Six transistors under a robot joint's circuit board lose 4 W, which must reach the motor's end plate. Use the motor axis and the end plate's rear face as datum. The board, 76 mm across, has its underside 39.6 mm back. A 15 × 20 mm thermal pad centred at x = 21.1, y = 3 needs a flat face 3.5 mm below the board. The end plate is 113.5 mm across, with M3 threads 7 mm deep at x = 48, y = −9 and 15. Between them lie a brake of 84 mm diameter, 18 mm high, and an encoder ring of 41 mm, reaching 29.1 mm. A 5 mm hexagonal standoff is at (20.8, −12), wires pass within 8 mm of the axis, and the motor lead leaves the plate at (56, 0) and rises at (50, 3). 200 a year.

Heat has to go outward over the encoder, then down past the brake. I mill the piece from 6061, which conducts well and needs no tool at this volume.

A 5 mm thick tongue, 22 mm wide, lies under the pad. It clears the encoder ring by 2 mm and the standoff by about 1 mm, and its tip stays 13 mm from the axis, outside the wires. It widens to 32 mm over the brake's rim and drops beyond it into two legs, whose inner faces stand 1 mm off the brake. Total height is 39.6 − 3.5 = 36.1 mm.

A 16 mm slot between the legs lets the motor lead through. Each leg is 8 × 10 mm and has a 3.4 mm hole, with the screw head sunk 7 mm so that an M3 × 35 gets 5.9 mm of thread. Tongue and legs add roughly 2.5 K/W, or 10 K at 4 W, before the pad.

CAD program (CadQuery, mm):

```python
"""Heat bridge. Carries the heat of the board's six transistors to the motor's end plate; its top is at z = 0, 36.1 mm back from the plate's rear face, its y = 0 is the brief's y = 3, and the motor's lead passes between its legs."""

import cadquery as cq

CLEAR = {3: 3.4, 4: 4.5, 5: 5.5, 6: 6.6, 8: 9}
ENCODER_GAP = 5
BOARD_T = 1.6
BOARD_STANDOFF = 15
SINK_X, SINK_W, SINK_SLOT, SINK_GAP, SINK_T, SINK_SCREW = (13, 36, 43, 53), (22, 32), 16, 3.5, 5, (48, 12, 7)  # heat bridge: tongue, yoke and legs
SINK_R = 5.5
BRAKE_L = 18

SINK_H = BRAKE_L + ENCODER_GAP + BOARD_T + BOARD_STANDOFF - SINK_GAP
SINK_SCREWS = [(SINK_SCREW[0], y * SINK_SCREW[1]) for y in (-1, 1)]


def heat_bridge_outline():
    (tip, yoke, _, end), (tongue, legs) = SINK_X, SINK_W
    half = [(tip, -tongue / 2), (yoke - 5, -tongue / 2), (yoke, -legs / 2), (end, -legs / 2)]
    return half + [(x, -y) for x, y in half[::-1]]


under_tongue = cq.Workplane("XY", origin=(0, 0, -SINK_H)).box(
    SINK_X[2], 2 * SINK_W[1], SINK_H - SINK_T, centered=(False, True, False)
)
lead_slot = (
    cq.Workplane("XY", origin=(SINK_X[2] - 1, 0, -SINK_H))
    .box(2 * SINK_SLOT, SINK_SLOT, SINK_H, centered=(False, True, False))
    .edges("|Z")
    .fillet(5)
)

bridge = (
    cq.Workplane("XY")
    .polyline(heat_bridge_outline())
    .close()
    .extrude(-SINK_H)
    .edges("|Z")
    .fillet(SINK_R)
    .cut(under_tongue)
    .cut(lead_slot)
)

result = (
    cq.Workplane("XY")
    .add(bridge.val())
    .workplane(origin=(0, 0, 0))
    .pushPoints(SINK_SCREWS)
    .cboreHole(CLEAR[3], 6, SINK_SCREW[2])
) if False else bridge.cut(
    cq.Workplane("XY").pushPoints(SINK_SCREWS).circle(CLEAR[3] / 2).extrude(-SINK_H)
).cut(
    cq.Workplane("XY").pushPoints(SINK_SCREWS).circle(6 / 2).extrude(-SINK_SCREW[2])
)
```
